A robotic mower carries a 1.2 kg battery pack under a flat metal plate. This part fills the gap between them, so that the pack neither rattles nor is crushed.

- Pack: 58 x 135 mm seen from above, with all edges rounded to 4 mm, so that its flat top is 50 x 127 mm.
- The plate lies parallel to the pack's top, 3 mm above it. Tolerances can make the gap 2.5 to 3.5 mm.
- Rough ground throws the pack upward with up to five times its weight, 59 N.
- The part must press only on the flat of the pack, not on its rounded edges.
- Dry, closed housing.
- 2,000 a year.

The gap varies by a millimetre, so the part has to be springy and thicker than the widest gap. I take foam 4 mm thick. At 3 mm it is squeezed by a quarter, and at 3.5 mm it still presses. A 3 mm sheet would hang loose there.

A plain rectangle of 48 x 120 mm stays inside the pack's flat, by 1 mm at each side and 3.5 mm at each end. It spreads the 59 N over 5,760 mm², about 0.01 MPa, which is gentle on the cells. The corners are rounded to 4 mm.

Foam strip cut on a steel-rule die suits this shape: the die is cheap, one stroke makes the whole outline, and the strip's own thickness needs no further work.

CAD program (FreeCAD, mm):

```python
"""Battery pad."""

import FreeCAD as App
import Part
from FreeCAD import Vector

BATTERY_SIZE = (58, 135, 70)
PAD_T = 4
PAD_LENGTH = BATTERY_SIZE[0] - 10
PAD_WIDTH = BATTERY_SIZE[1] - 15
PAD_RADIUS = 4

pad = Part.makeBox(PAD_LENGTH, PAD_WIDTH, PAD_T, Vector(-PAD_LENGTH / 2, -PAD_WIDTH / 2, 0))
corners = [e for e in pad.Edges if e.BoundBox.ZLength > PAD_T / 2]
pad = pad.makeFillet(PAD_RADIUS, corners)

result = pad
Part.show(result)
```
